Design the front half of a welded propellant tank, two a year. It also forms the chamber where the liquid boils.

Datum: centre of its front edge; x across, y aft, z up.
- Front wall: outline 205 x 82, corners R15, stepped in 0.5 for the last 2 mm before the seam. Its 196.8 x 73.8 spigot enters to y = 1.7. Its valves reach y = 17.7; a 45 mm radius about the centre is free.
- Rear half: same outline, seam at y = 72.4, 66 deep inside, with 3 mm upright ribs at x = ±33. A loose ring, 2.5 thick, backs the weld and needs 2 mm of your length.
- Inlet valve on the centre axis, facing forward: M5, hexagon 9, 16 long, sealing ring 7.4.
- Fill valve, M5, facing down at x = 0, y = 52.7.

Both halves together hold 1.4 litres of R236fa with a tenth spare. The relief valve opens at 10 bar; the chamber runs at 1.1 bar. No liquid may reach the front valves.

At two a year I mill the shell from a block of 6061, which welds with a filler shim. A 4 mm bulkhead at y = 19.7 clears the front valves by 2 mm and leaves the rest for liquid.

Walls are 4 mm. Two ribs at x = ±33 cut the broad walls into spans of about 64 mm: 1 x 64²/(2 x 4²) = 128 MPa at 10 bar. The 74 mm end walls see 171 MPa. Both are under the plate's 276, but 6061 yields at about 115 as welded, so the seam would yield at 10 bar. Once the two halves are welded, they must be solution-treated and aged back to T6, and the front edge and both ports finish-milled after that. The seam then needs a proof test before any valve goes in. Notches in the ribs at the seam join the three cells.

Three rings, 2 mm thick and 17.9 tall, surround the inlet valve. Their 7 mm gaps lie on alternate sides, so the liquid winds past about 120 cm² of warm wall. The inner ring's 16 mm bore clears the valve's hexagon.

Both M5 threads get 3 mm of extra metal: a boss behind the bulkhead and a thicker floor in the middle cell. The front edge is stepped in 0.5 for 2 mm, so the weld bead lies in a groove.

CAD program (CadQuery, mm):

```python
"""Tank front. Plenum in front of the bulkhead, liquid behind it. What the tank valve lets in boils on its way through the maze.
The brief's datum, the centre of the front edge, lies at (0, -160.7, 49.5) here; the axes point the same way."""

import cadquery as cq

TANK_W, TANK_H, TANK_Z, TANK_R, TANK_WALL = 205, 82, 49.5, 15, 4
TANK_LOW = TANK_Z - TANK_H / 2
MANIFOLD_BACK = -159
PLENUM_DEPTH = 18
TANK_SEAM = -88
SPIGOT = 2
FRONT_SEAM, WELD_LAND = MANIFOLD_BACK - SPIGOT, (2, 0.5)  # this seam's bead lies in a groove, so wide on each side and so deep
WELD_SHIM = 0.3  # 4047 filler in both seams: 6061 cracks if it is fused without
BACKING_SEAT = 2
BOILER_RINGS, BOILER_WALL, BOILER_GAP = (8, 17, 26), 2, 7  # the vaporiser: a maze round the tank valve, 120 cm2 of warm wall
TANK_FROM = MANIFOLD_BACK + PLENUM_DEPTH + TANK_WALL
TANK_RIB_X, TANK_RIB, RIB_GAP = 33, 3, (22, 6)
PORT = 5
PORT_SEAT = (11.5, 0.9)
TANK_VALVE_AT = (0, TANK_Z)
FILL_AT = (0, -108)
PORT_BOSS, BOSS_D = 3, 15


def span(middle, size):
    return middle - size / 2, middle + size / 2


def block(x, y, z, r=0):
    """A box between two levels of each axis, with its edges along y rounded by r."""
    body = (
        cq.Workplane("XY")
        .box(x[1] - x[0], y[1] - y[0], z[1] - z[0], centered=False)
        .translate((x[0], y[0], z[0]))
    )
    return body.edges("|Y").fillet(r) if r else body


def tank_outline(y, inset=0):
    return block(span(0, TANK_W - 2 * inset), y, span(TANK_Z, TANK_H - 2 * inset), TANK_R - inset)


def tank_cells(y):
    """The three cells of the tank, 1.57 litres, and the gaps in its ribs at the seam. The middle one's floor is thicker, for the fill valve's thread."""
    side, (low, high) = TANK_W / 2 - TANK_WALL, span(TANK_Z, TANK_H - 2 * TANK_WALL)
    rib = span(TANK_RIB_X, TANK_RIB)
    cells = block((-TANK_RIB_X - 10, TANK_RIB_X + 10), span(TANK_SEAM, 2 * RIB_GAP[1]), span(TANK_Z, RIB_GAP[0]))
    for x, floor in (((-side, -rib[1]), low), ((-rib[0], rib[0]), low + PORT_BOSS), ((rib[1], side), low)):
        cells = cells.union(block(x, y, (floor, high), TANK_R - TANK_WALL))
    return cells


def port(body, plane, at):
    """A cartridge's thread, with the seat of its sealing ring."""
    return (
        body.copyWorkplane(cq.Workplane(plane, origin=at))
        .pushPoints([(0, 0)])
        .cboreHole(PORT, *PORT_SEAT, depth=TANK_WALL + PORT_BOSS)
    )


bulkhead, front, back = MANIFOLD_BACK + PLENUM_DEPTH, FRONT_SEAM + WELD_SHIM, TANK_SEAM - WELD_SHIM
valve_x, valve_z = TANK_VALVE_AT

shell = (
    tank_outline((front, front + WELD_LAND[0]), WELD_LAND[1])
    .union(tank_outline((front + WELD_LAND[0], back)))
    .cut(tank_outline((front, bulkhead), TANK_WALL))
)

maze_height = bulkhead - (MANIFOLD_BACK + 0.1)
for k, r in enumerate(BOILER_RINGS):
    ring = (
        cq.Workplane("XZ", origin=(valve_x, bulkhead, valve_z))
        .circle(r + BOILER_WALL)
        .circle(r)
        .extrude(maze_height)
    )
    gap = (
        cq.Workplane("XZ", origin=(valve_x, bulkhead, valve_z))
        .center((-1) ** k * r, 0)
        .rect(4 * BOILER_WALL, BOILER_GAP)
        .extrude(maze_height)
    )
    shell = shell.union(ring.cut(gap))

shell = shell.cut(tank_cells((TANK_FROM, TANK_SEAM)))
boss = cq.Workplane("XZ", origin=(valve_x, TANK_FROM, valve_z)).circle(BOSS_D / 2).extrude(-PORT_BOSS)
shell = shell.union(boss)
shell = port(shell, "XZ", (valve_x, bulkhead, valve_z))
shell = port(shell, "YX", (*FILL_AT, TANK_LOW))
shell = shell.cut(tank_outline((back - BACKING_SEAT, back), TANK_WALL))

result = shell
```
